This pin couples a circuit breaker's drive mechanism to its pole shaft, and also anchors the two opening springs. It is fitted after the mechanism has been bolted on, and comes out when that is exchanged. It enters from the left through a frame plate, by a 9 mm slot that runs into a 13 mm hole.

Measured from the centre plane, it passes a crank (2.5 to each side), the bushes of a contact link (2.9 to 5.9) and two toggle links (6 to 9). All bores are 8. The springs' hooks, of 1.6 mm wire, pull square to the pin at 17.6 on the right and 21.3 on the left, with up to 77 N each.

At the peak of a short circuit the contact link pushes with 5.8 kN and the toggle with at most 4.3 kN, both estimates to be tested. All joints turn, greased, for 12,500 cycles. One a breaker, 4,000 a year.

Because the pin must come out again, it has a head on the left and a clip groove on the right instead of riveted ends. The head of 11 mm passes the 13 mm hole in the frame plate. Head and groove leave 18.2 mm for a stack of 18, so the links turn freely.

The body is 7.94 mm for the 8 mm bores. If both forces bent it the same way, they would add up to 2900 x 3.15 + 2150 x 6.25 = 22.6 N m, or 460 MPa. Mild steel would bend; tempered 42CrMo4 holds. It is turned from bar.

Beyond head and clip, two tails 6 mm thick carry the spring hooks. Each hook lies in a neck 5 mm in diameter and 2 wide, which keeps the 1.6 mm wire in place. The tails differ in length because the springs do not hang at equal distances. The longer one bends with 77 x 10.7 / 21 = 39 MPa. The right tail is thinner than the bores, so it leads the pin in.

The model, in build123d:

```python
"""Main crank pin. Its two tails take the hooks of the opening springs."""

from build123d import *

run = 0.06
slip = 0.2  # play of moulded and cut fits
flare = 0.5  # depth of the countersink that a riveted end fills
link_thickness = 3
outer_link_y = 7.5
pin_d = 8
rivet_d = 6
pin_head, clip_groove, clip_collar = (11, 1.5), (6, 0.75), 1.8  # for a DIN 6799 clip of 6
stud_neck = (5, 2)
main_pin_face = outer_link_y + (link_thickness + slip) / 2
opening_springs_y = (-17.6, 21.3)


def outline(*corners):
    """A polygon of corners (u, v), or (u, v, radius) where they are round."""
    points = [c[:2] for c in corners]
    if sum(a[0] * b[1] - a[1] * b[0] for a, b in zip(points, points[1:] + points[:1])) < 0:
        points.reverse()
    with BuildSketch() as shape:
        Polygon(*points, align=None)
        for u, v, radius in (c for c in corners if len(c) == 3):
            fillet(shape.vertices().sort_by_distance((u, v, 0))[0], radius)
    return shape.sketch


def stepped(*steps, start=0, bore=0, edge=0.3, riveted=()):
    """The half section of a turned piece: steps (diameter, length) up the z axis. Its ends, 0 and 1, are broken, or flared where they are riveted."""
    points, z = [], start
    for d, length in steps:
        points += [(d / 2, z), (d / 2, z + length)]
        z += length

    def end(k, radius, level, inward):
        if k in riveted:
            return [(radius + flare, level), (radius, level + inward * flare)]
        return [(radius - edge, level), (radius, level + inward * edge)] if edge else [(radius, level)]

    return Plane.XZ * outline((bore / 2, start), *end(0, *points[0], 1), *points[1:-1], *reversed(end(1, *points[-1], -1)), (bore / 2, z))


def headed_pin(face, before=(), after=()):
    """Its head and the groove for its clip lie so far from its middle. before, after: the steps beyond them."""
    head = (*before, pin_head)
    with BuildPart() as pin:
        revolve(stepped(*head, (pin_d - run, 2 * face), clip_groove, (pin_d - run, clip_collar), *after, start=-face - sum(length for _, length in head)), Axis.Z)
    return pin.part


right, left = [((rivet_d, abs(y) - stud_neck[1] / 2 - main_pin_face - beyond), stud_neck, (rivet_d, 2)) for y, beyond in zip(opening_springs_y, (clip_groove[1] + clip_collar, pin_head[1]))]

result = headed_pin(main_pin_face, left[::-1], right)
```
